This bolt carries a balance's pan support. It slides in a hanger and yields downward by up to 1.4 mm in an overload. z = 0 is where the support rests.

- Support: 9 mm reamed bore, 22 mm deep, with a flat face round it. It lifts off by hand and must never wedge. A 3 mm pin along x at z = 2.5 keys it.
- Hanger: 12 mm bore from z = −7.5 to −16, and 6 mm bore from −38 to −47.5.
- Spring: 7 mm inside, 10 mm outside, between z = −38 and −21, pushing the bolt up with 81 N.
- Cross pin: 3 x 18 mm, along x at z = −16.5, rests up in the hanger's notch. It is fitted by hand in the finished cell.
- Hook: M3 thread in the lower end, 61 N.

Load: 61 N, with 4 N m of bending in use and an estimated 16 N m when someone leans on the pan's edge. 4,000 a year.

All the diameters share one axis, so the bolt is turned, from cold-drawn stainless 303. Both guide diameters are cut in one chucking, 0.04 mm under their bores. They step down toward the bottom, so the bolt drops in from above, and the 12 mm step at z = −21 seats the spring.

The support rests on a flat shoulder, not a taper, so it can't wedge. The 9 mm spigot is 0.03 mm under its bore, and a short cone at its tip leads the support on.

The cross pin's hole is 3.03 mm, for a hand fit in the finished cell. The key pin's is 2.98 mm, for pressing in beforehand.

The spring's bore holds the stem to 6 mm, the weakest section. At its root, 4 N m gives about 125 MPa. The 16 N m lean gives about 500 MPa, near the yield of cold-drawn bar. That case must be tested.

CAD program (CadQuery, mm):

```python
"""Cone bolt. Here z = 0 is the bench under the balance, and the support rests at z = 70."""

from math import radians, tan
import cadquery as cq

PAN_TOP = 96
PAN_T = 1
PAD_H = 3
SUPPORT_TOP = PAN_TOP - PAN_T - PAD_H
BOLT_D, STEM_D, BOLT_PLAY, BOLT_END, SHOULDER_Z = 12, 6, 0.04, 24, 49
SPIGOT_Z, SPIGOT_D, SPIGOT_PLAY, CONE_H = 70, 9, 0.03, 2.5  # the support lies on a flat shoulder, so that it cannot wedge; the cone leads it on
PIN_D = 3
PIN_Z = 53.5
KEY_Z = 72.5
PRESS = 0.02
SLIP = 0.03
HOOK_WIRE = 3


def lean(height, angle):
    return height * tan(radians(angle))


def turned(*points):
    """A solid of revolution about z, from (radius, z) points."""
    return cq.Workplane("XZ").polyline(points).close().revolve(360, (0, 0), (0, 1))


def drilled(z, d, depth):
    """A blind hole up from z, with the drill's point."""
    return turned((0, z), (d / 2, z), (d / 2, z + depth), (0, z + depth + 0.3 * d))


def bolt_profile():
    r, stem, spigot = (BOLT_D - BOLT_PLAY) / 2, (STEM_D - BOLT_PLAY) / 2, (SPIGOT_D - SPIGOT_PLAY) / 2
    return [(stem - 0.5, BOLT_END), (stem, BOLT_END + 0.5), (stem, SHOULDER_Z), (r - 0.5, SHOULDER_Z), (r, SHOULDER_Z + 0.5),
            (r, SPIGOT_Z), (spigot, SPIGOT_Z), (spigot, SUPPORT_TOP - CONE_H), (spigot - lean(CONE_H, 30), SUPPORT_TOP)]


bolt = turned((0, BOLT_END), *bolt_profile(), (0, SUPPORT_TOP))
for z, d in (PIN_Z, PIN_D + SLIP), (KEY_Z, PIN_D - PRESS):
    bolt = bolt.cut(cq.Workplane("YZ").center(0, z).circle(d / 2).extrude(BOLT_D, both=True))
bolt = bolt.cut(drilled(BOLT_END, HOOK_WIRE, 8))  # the hook hangs on the overload spring too

result = bolt
```
